Behind each front track of the tractor something must stop the mud that the track throws toward the driver and the steering joint. It will be hit by stones and vine shoots and has to give.

Heights are from the ground, widths from the tractor's middle. The track runs from 337 to 657, and its top is 871 high. Its rear end lies 452 behind the front axle, and 507 when the track swings fully. A steel stay over its sloping rear run, with its rear face 348 behind the axle, offers three M6 threads, 984 high, at 380, 465 and 550. Just above them two M8 hexagon heads sit on the same face, 1,012 high, at 380 and 550; they are 15 across corners. Washers of 12 mm go under the M6 heads.

Left and right are needed, 300 pieces a year together. Sun, sulphur spray and frost are normal.

It has to bend and come back, so it is rubber sheet, 5 mm thick: limp enough to yield to a shoot, heavy enough to hang straight. The rubber is EPDM, which bears sun, sulphur spray and frost; natural rubber and SBR crack in sun and ozone. A flat piece can be turned over, so one shape serves both sides. A steel-rule die cuts outline and holes in one stroke, and 300 a year pay for such a simple tool.

The flap spans 345 to about 630, most of the track's width. Driving forward, the tread climbs at the track's rear end. A flap on a face at 348 would hang about 100 ahead of that end, and mud flung up there would pass behind it. So the designer of fender and stay is asked to bring both 172 further back, to a rear face at 520, with threads and bolt heads at the same heights and widths. The flap must not be made before both are moved: the track's sloping run reaches 348 behind the axle at about 470 high, and below that a flap on the present face would hang into the running track. At 520 the flap is 13 clear of the swinging track. It can't go much further back: at full lock the rear track comes within about 30 of its outer edge.

It hangs down to 250. Mud that leaves the tread at 60 degrees starts 92 high and 93 ahead of the flap, climbs about 160 on the way and just meets the lower edge; steeper mud meets it higher up. Flatter mud passes below, toward the rear track. In reverse the tread comes over the top, at 871, and throws against the flap too.

The top edge is at 1,002. The bolt heads above reach down to about 1,004.5, so the flap lies flat under them.

Three 6.6 holes match the threads, with 18 mm of rubber above their centres. The washers spread the clamping, as a bare screw head would pull through. All corners are rounded, the upper outer one to 30, so that shoots slide off.

The model, in FreeCAD:

```python
"""Mud flap."""

import FreeCAD as App
import Part
from FreeCAD import Vector
import math

CLEAR = {3: 3.4, 4: 4.5, 5: 5.5, 6: 6.6, 8: 9, 10: 11, 12: 13.5, 16: 17.5, 20: 22}
FLAP_SCREWS = [(380 + 85 * k, 984) for k in range(3)]


def rounded(*corners):
    """A face through corners (x, y, radius)."""
    points, ends = [Vector(x, y, 0) for x, y, r in corners], []
    for k, (x, y, r) in enumerate(corners):
        here = points[k]
        a = (points[k - 1] - here).normalize()
        b = (points[(k + 1) % len(points)] - here).normalize()
        half = a.getAngle(b) / 2
        back = r / math.tan(half)
        middle = here + (a + b).normalize() * (r / math.sin(half) - r)
        ends.append((here + a * back, middle, here + b * back))
    edges = []
    for a, b in zip(ends, ends[1:] + ends[:1]):
        edges.append(Part.Arc(*a).toShape())
        edges.append(Part.LineSegment(a[2], b[0]).toShape())
    return Part.Face(Part.Wire(edges))


def flat(face, t, *drilled):
    """A cut plate: its outline, and holes as (diameter, spot, spot, ...)."""
    piece = face.extrude(Vector(0, 0, t))
    for d, *spots in drilled:
        for x, y in spots:
            piece = piece.cut(Part.makeCylinder(d / 2, t + 2, Vector(x, y, -1)))
    return piece


FLAP, FLAP_T = [(345, 250, 15), (628, 250, 15), (634, 1002, 30), (345, 1002, 8)], 5  # for a stay with its rear face 520 behind the axle; on one at 348 it would hang into the track

result = flat(rounded(*FLAP), FLAP_T, (CLEAR[6], *FLAP_SCREWS))
Part.show(result)
```
